An electrical cabinet in a dusty welding shop has a 600 x 600 mm mouth and needs a hinged door. A flat frame, 597 mm square outside and 556 mm inside, is welded into the back of the door and carries a 10 mm wide foam gasket, which the shut door squeezes to 3 mm at about 7 kPa. Two weld-on hinges sit on one side, 440 mm apart. A quarter-turn latch in a 22.5 mm hole, with a 28 mm ring nut inside, catches the cabinet's lip on the other side; that lip's edge is 278 mm from the middle. The door is opened only for service, and 150 are made a year.

The gasket sets the load. It is about 2.3 m long and 10 mm wide, so at 7 kPa it pushes the door away with some 160 N, about half of it at the latch. A flat sheet would bow.

I fold the door as a shallow tray from 1.5 mm DC01: one laser-cut blank, four sides 18 mm deep, corners welded shut. With the frame welded into its mouth, each edge becomes a stiff channel. The outside is 600 mm square, flush with the cabinet.

The latch hole lies at mid height, 260 mm from the middle. The 28 mm ring nut then clears the inner frame by 4 mm, while the latch is still close enough to the lip for a short tongue.

The model, in FreeCAD:

```python
"""Cabinet door. Its face is on z = 0."""

import math

import FreeCAD as App
import Part
from FreeCAD import Vector

SHEET_T = 1.5
CABINET = 600
DOOR_DEPTH = 18
LATCH_X = 260
DEVICE_HOLE = 22.5


def tray(length, width, height):
    """A box folded from one sheet, open toward +z; the seams that shut its corners are left out"""
    t, bend = SHEET_T, 2 * SHEET_T

    def channel(span, run):
        wall, flat = span / 2, span / 2 - bend

        def point(x, z):
            return Vector(x, -run / 2, z)

        def line(a, b):
            return Part.LineSegment(point(*a), point(*b)).toShape()

        def arc(side, r):
            k = r * math.sqrt(0.5)
            return Part.Arc(
                point(side * (flat + r), bend),
                point(side * (flat + k), bend - k),
                point(side * flat, bend - r),
            ).toShape()

        section = Part.Wire([
            line((-wall, height), (-wall, bend)),
            arc(-1, bend),
            line((-flat, 0), (flat, 0)),
            arc(1, bend),
            line((wall, bend), (wall, height)),
            line((wall, height), (wall - t, height)),
            line((wall - t, height), (wall - t, bend)),
            arc(1, t),
            line((flat, t), (-flat, t)),
            arc(-1, t),
            line((t - wall, bend), (t - wall, height)),
            line((t - wall, height), (-wall, height)),
        ])
        return Part.Face(section).extrude(Vector(0, run, 0))

    along_y = channel(length, width - 2 * bend)
    along_x = channel(width, length - 2 * bend).rotated(Vector(0, 0, 0), Vector(0, 0, 1), 90)
    sides = []
    for x in (-length / 2, length / 2 - t):  # the sides run on to close the corners
        sides.append(Part.makeBox(t, width - 2 * t, height - (bend + t), Vector(x, t - width / 2, bend + t)))
    return along_y.multiFuse([along_x] + sides).removeSplitter()


door = tray(CABINET, CABINET, DOOR_DEPTH)
door = door.cut(Part.makeCylinder(DEVICE_HOLE / 2, 3 * SHEET_T, Vector(LATCH_X, 0, -SHEET_T)))

result = door
Part.show(result)
```
